The battery hatch on a survey boat is opened often, and its screws need lasting threads under a deck only 4 mm thick.

Datum: the hatch's centre, on the flat underside of the ASA deck.

- The cover above is 1,144 × 144 mm with 12 mm corners, and 5 mm thick.
- M5 × 16 screws come down at 64 mm each side of the centreline, every 80 mm from −560 to +560, plus one on the centreline at each end, 564 out: 32 in all.
- The deck opening is 1,100 × 100. Packs lift out through it, so nothing may project into it.
- The screws squeeze a foam seal from 3 to 2 mm.
- No water may pass down a screw into the hull.
- The deck heats and expands in the sun.
- 12 needed a year.

Threads cut straight into plastic would wear with repeated opening, so each screw gets a brass insert, melted into a drilled seat. The frame itself is routed from ASA sheet, since a laser would melt and char it at 12 mm and give off hydrogen cyanide, and is solvent-welded to the deck. Being the same plastic, it expands with the deck and doesn't pull the screw pattern out of line.

The band is 16 mm wide with the screws along its middle, leaving 5 mm of plastic on either side of a 6 mm seat. Its inner edge stands 6 mm back from the deck opening all round, so a pack can't catch on it.

Thickness follows from the insert: 8 mm of brass, 0.5 mm of room and a 1.8 mm drill point make 10.3 mm. A 12 mm sheet leaves 1.7 mm closed below, so the seats are blind and can't leak. The screw reaches about 7 mm into the frame.

The part in FreeCAD (millimetres):

```python
"""Long nut frame. z = 0 is its underside, 12 mm below the deck's underside; the seats open upward, at z = 12."""

import math
import FreeCAD as App
import Part
from FreeCAD import Vector

LONG_HATCH = dict(length=1144, fore=72, aft=72, screw=5, count=15, edge=8)
HATCH_R = 12
NUT_FRAME_T, HATCH_INSERT = 12, 8  # frames and covers are of the deck's plastic, and grow with it in the sun; the inserts' seats are blind


def hatch_half(hatch, y):
    return (hatch["fore"] + hatch["aft"]) / 2 + (hatch["aft"] - hatch["fore"]) * y / hatch["length"]


def hatch_plate(hatch, thickness, inset=0, r=HATCH_R):
    end = hatch["length"] / 2 - inset
    fore, aft = hatch_half(hatch, -end) - inset, hatch_half(hatch, end) - inset
    points = [Vector(fore, -end, 0), Vector(aft, end, 0), Vector(-aft, end, 0), Vector(-fore, -end, 0)]
    plate = Part.Face(Part.makePolygon(points + points[:1])).extrude(Vector(0, 0, thickness))
    return plate.makeFillet(r, [e for e in plate.Edges if e.BoundBox.ZLength > thickness / 2])


def hatch_holes(hatch):
    end, steps = hatch["length"] / 2, hatch["count"] - 1
    row = [(end - HATCH_R) * (2 * k / steps - 1) for k in range(steps + 1)]
    return [(s * (hatch_half(hatch, y) - hatch["edge"]), y) for s in (1, -1) for y in row] + [(0, s * (end - hatch["edge"])) for s in (-1, 1)]


hatch = LONG_HATCH

r, deep = (hatch["screw"] + 1) / 2, HATCH_INSERT + 0.5
tip = r / math.tan(math.radians(59))
seat = Part.makeCylinder(r, deep - 0.3, Vector(0, 0, -deep)).multiFuse([
    Part.makeCone(r, r + 0.3, 0.3, Vector(0, 0, -0.3)),
    Part.makeCone(0, r, tip, Vector(0, 0, -deep - tip)),
])

frame = hatch_plate(hatch, NUT_FRAME_T).cut(hatch_plate(hatch, NUT_FRAME_T, 2 * hatch["edge"]))
frame = frame.cut([seat.translated(Vector(x, y, NUT_FRAME_T)) for x, y in hatch_holes(hatch)])

result = frame
Part.show(result)
```
